Forty rollers share one ring-shaped track in a robot joint's output bearing. Without something between them, neighbours would rub and tilt. This part sits in each gap.

- Rollers: 5.5 mm diameter, 5.3 mm long, on an 85 mm circle. Each lies at right angles to the next, and both lie at 45° to the bearing's axis.
- Room between the surfaces of two neighbouring rollers: 1.15 mm at the closest point.
- Track: a square channel, 5.5 mm a side, that the part must not jam in.
- The full row needs about 2 mm of free play in total.
- Motion: the bearing turns at up to 55 rpm, both ways, in grease.
- Quantity: one per gap, so 120,000 a year.

At 120,000 a year, for a small piece that rubs on steel in grease, moulded PA6 is the plain choice.

It is a round button, 4.6 mm across, so it moves freely in the 5.5 mm channel. Each face has a cylindrical saddle. The two saddles are crossed at 90°, like the rollers they touch, so each roller is held in its own direction. Their 2.9 mm radius is a little larger than the roller's 2.75 mm, which keeps the roller from being gripped at the saddle's edges.

The web between the saddles is 1.1 mm thick. In a gap of 1.15 mm that leaves 0.05 mm, or 40 x 0.05 = 2 mm round the row. The rim is up to 2 mm thick, so the button reaches past the rollers' nearest points and cannot slip out sideways.

The mould parts through the web, so each half forms one saddle with no side core.

The model, in FreeCAD:

```python
"""Roller spacer. A button with a saddle in each face, crossed like the rollers that it parts."""

import FreeCAD as App
import Part
from FreeCAD import Vector

SPACER_D, SPACER_WEB, SPACER_T, SADDLE_R = 4.6, 1.1, 2, 2.9  # webs are sorted to leave 2 of play in the whole row

spacer = Part.makeCylinder(SPACER_D / 2, SPACER_T, Vector(0, 0, -SPACER_T / 2))
saddle_z = SPACER_WEB / 2 + SADDLE_R
top_saddle = Part.makeCylinder(SADDLE_R, 2 * SPACER_D, Vector(-SPACER_D, 0, saddle_z), Vector(1, 0, 0))
bottom_saddle = Part.makeCylinder(SADDLE_R, 2 * SPACER_D, Vector(0, SPACER_D, -saddle_z), Vector(0, -1, 0))
spacer = spacer.cut(top_saddle).cut(bottom_saddle).removeSplitter()

result = spacer
Part.show(result)
```
